The thumb of a prosthetic hand swings across the palm on this part, through 95 degrees. Datum: the swing axis, along z, with z = 0 in the drive's mid-plane; x points away from the thumb and y to the back of the hand.
- A fixed 3 mm pin is the axle, between fixed faces at z = -20.6 and +6.6.
- The drive's fixed lugs, 7.4 mm wide over both, sit on the pin at z = 0. Between them a bronze gear segment must be fixed to this part: its flat lies at x = -4, keyed by a 2.5 x 6 mm dowel along x. Peak torque 0.84 N m.
- The thumb's base has a tang, 6 mm thick, from y = -2.5 to 3.5, which ends at x = -3 toward the axle and at z = -6.1 above, with M2 screws along y at (x, z) = (-11.5, -10.5), (-5.8, -10), (-19, -12), (-10, -17).
- At 0 degrees, as drawn, the swing ends with this part's back on the drive's housing, which lies at y = 4.1. At 95 degrees it ends with the front, at y = -5.5, on an edge of the frame at (x, y) = (5.83, -3.5), from z = 3.8 to 6.6.
- A pinch pushes with 16 N at z = 60.
- 200 a year.

The pinch acts far above the axle, so the hub is made as long as the fixed faces allow: 27 mm, with 0.1 mm of play at each end. A slot 7.6 mm wide for the drive's lugs splits it into bearings of 16.7 and 2.7 mm. The short one takes 16 N x 80.5 / 25.6 = 50 N, or 6 MPa on the pin, so a plain 3.03 mm bore in milled 7075 is enough.

The slot's floor is the flat at x = -4 on which the gear segment bears. The dowel is pressed 3.7 mm deep there, onto a ledge. At peak torque it carries 0.84 N m / 4 mm = 210 N.

Beside the hub the block is cut away from behind to a 3 mm plate, and the thumb's tang lies in that pocket, so the joint adds no thickness. Two of the four screws are countersunk and two counterbored. The hub's outer corners are rounded by 4 mm, to turn close to the frame. A window beside the hub goes right through only beyond x = -10; nearer the hub it is 3 mm deep, which leaves the dowel covered.

The model, in build123d:

```python
"""Thumb platform. The pale block that swings the thumb. It is drawn from the middle of the wrist, with the brief's axes; the brief's datum lies at SWING."""

import math
from build123d import *

SCREWS = {1.6: (0.35, 1.8, 1.25, 2.9), 2: (0.4, 2.4, 1.6, 4.4), 2.5: (0.45, 2.9, 2.05, 5), 3: (0.5, 3.4, 2.5, 6), 4: (0.7, 4.5, 3.3, 8)}
SUNK_HEAD = 2.24  # ISO 10642 head, in diameters
LEAD_IN = 0.3
PIN_D = 3
PIN_RUN = 3.03
SEGMENT_SEAT = -4
KEY_D = 2.5
KEY_SEAT = 2.48
KEY_DEPTH = 3.7
KEY_LEDGE = 2.3
KEEL_W = 7.4
HOUSING_Y = 4.1
SMALL_R = 1.25
CARRIER_FACE = -5.5
CARRIER_SLOT_W = KEEL_W + 0.2
SEAT_Y = HOUSING_Y - 0.05
SWING = (-9, -11, 45.5)  # on the swing's axis, in the middle of its lugs
PLATFORM_FACE, PLATFORM_BACK, PLATFORM_PLATE = SWING[1] + CARRIER_FACE, SWING[1] + SEAT_Y, 3
PLATFORM_HUB = 3.5
PLATFORM_ROUND = 4
PLATFORM_LOW = 25
PLATFORM_TOP = 52
PLATFORM_EDGE = SWING[0] + PLATFORM_HUB
PLATFORM = [(PLATFORM_EDGE, PLATFORM_TOP), (-28.5, PLATFORM_TOP, 1), (-28.5, 44, SMALL_R), (-32, 41.5, 1), (-32, 28, 3), (-27.5, 21, 2), (-17.5, 21, SMALL_R),
            (-17.5, 17.5, 1), (-13.2, 17.5, 1), (-13.2, PLATFORM_LOW, SMALL_R), (PLATFORM_EDGE, PLATFORM_LOW)]
PLATFORM_WINDOW, TANG_POCKET = (-25.5, -15, 45.5, 49.5), (-11.8, 39.6)  # x from, x to, z from, z to; x and z of its walls
WINDOW_THROUGH = -19  # from this x toward the hub the window has a floor, in which the segment's dowel lies
BRIGHT_SCREWS, DARK_SCREWS, PLATFORM_HOLE = [(-20.5, 35), (-14.8, 35.5)], [(-28, 33.5), (-19, 28.5)], (-26, 27.5, 3)
POCKET_R = 2.5


def rounded(corners, closed=True):
    """Lines and arcs through corners (point, radius)."""
    spans = []
    for k, (p, r) in enumerate(corners):
        if not r:
            spans.append((p, None, p))
            continue
        a, b = (corners[k - 1][0] - p).normalized(), (corners[(k + 1) % len(corners)][0] - p).normalized()
        half = math.radians(a.get_angle(b)) / 2
        spans.append((p + a * (r / math.tan(half)), p + (a + b).normalized() * (r / math.sin(half) - r), p + b * (r / math.tan(half))))
    edges = []
    for k, (start, middle, end) in enumerate(spans):
        if middle is not None:
            edges.append(Edge.make_three_point_arc(start, middle, end))
        following = spans[(k + 1) % len(spans)][0]
        if (closed or k + 1 < len(spans)) and (following - end).length > 1e-5:
            edges.append(Edge.make_line(end, following))
    return Wire(edges)


def outline(corners):
    """A face with the corners (a, b) or (a, b, radius)."""
    turn = sum(p[0] * q[1] - q[0] * p[1] for p, q in zip(corners, corners[1:] + corners[:1]))
    return Face(rounded([(Vector(*c[:2]), c[2] if len(c) > 2 else 0) for c in corners[::1 if turn > 0 else -1]]))


def window(a0, a1, b0, b1, r=0):
    return outline([(a0, b0, r), (a1, b0, r), (a1, b1, r), (a0, b1, r)])


def along_y(face, y0, y1, mode=Mode.ADD):
    """Extrudes a face drawn in (x, z)."""
    extrude(Plane.XZ.offset(-y0) * face, y1 - y0, dir=(0, 1, 0), mode=mode)


def along_z(face, z0, z1, mode=Mode.ADD):
    extrude(Plane.XY.offset(z0) * face, z1 - z0, dir=(0, 0, 1), mode=mode)


def hole(at, way, d, depth, sunk=0):
    """A flat-bottomed or through hole from a point, with a 90 degree mouth of diameter sunk."""
    mouth = [(sunk / 2, 0), (d / 2, (sunk - d) / 2)] if sunk else [(d / 2, 0)]
    shape = Solid.revolve(Plane.XZ * outline([(0, 0), *mouth, (d / 2, depth), (0, depth)]), 360, Axis.Z)
    add(Plane(at, z_dir=way) * shape, mode=Mode.SUBTRACT)


FAR = 100
CUT = Mode.SUBTRACT


def key_seat(at=(0, 0, SEGMENT_SEAT), way=(0, 0, -1)):
    """The segment's dowel is pressed in as far as a ledge."""
    hole(at, way, KEY_SEAT, KEY_DEPTH, KEY_D + LEAD_IN)
    hole(at, way, KEY_LEDGE, KEY_DEPTH + 1)


x, y, z = SWING
with BuildPart() as platform:
    along_y(outline(PLATFORM), PLATFORM_FACE, PLATFORM_BACK)
    plan = [(-FAR, PLATFORM_FACE), (PLATFORM_EDGE, PLATFORM_FACE, PLATFORM_ROUND), (PLATFORM_EDGE, PLATFORM_BACK, PLATFORM_ROUND), (-FAR, PLATFORM_BACK)]
    along_z(outline(plan), 0, FAR, Mode.INTERSECT)
    along_y(window(x + SEGMENT_SEAT, FAR, z - CARRIER_SLOT_W / 2, z + CARRIER_SLOT_W / 2, SMALL_R), -FAR, FAR, CUT)
    along_y(window(*PLATFORM_WINDOW, SMALL_R), -FAR, PLATFORM_FACE + PLATFORM_PLATE, CUT)
    along_y(window(PLATFORM_WINDOW[0], WINDOW_THROUGH, *PLATFORM_WINDOW[2:], SMALL_R), -FAR, FAR, CUT)
    key_seat((x + SEGMENT_SEAT, y, z), (-1, 0, 0))
    along_y(window(-FAR, TANG_POCKET[0], -FAR, TANG_POCKET[1], POCKET_R), PLATFORM_FACE + PLATFORM_PLATE, FAR, CUT)
    hole((x, y, PLATFORM_LOW), (0, 0, 1), PIN_RUN, FAR, PIN_D + 2 * LEAD_IN)
    for a, b in BRIGHT_SCREWS:
        hole((a, PLATFORM_FACE, b), (0, 1, 0), SCREWS[2][1], PLATFORM_PLATE, 2 * SUNK_HEAD)
    for a, b in DARK_SCREWS:
        hole((a, PLATFORM_FACE, b), (0, 1, 0), SCREWS[2][1], PLATFORM_PLATE)
        hole((a, PLATFORM_FACE, b), (0, 1, 0), SCREWS[2][3], PLATFORM_PLATE / 2)
    hole((PLATFORM_HOLE[0], PLATFORM_FACE, PLATFORM_HOLE[1]), (0, 1, 0), PLATFORM_HOLE[2], PLATFORM_PLATE)

result = platform.part
```
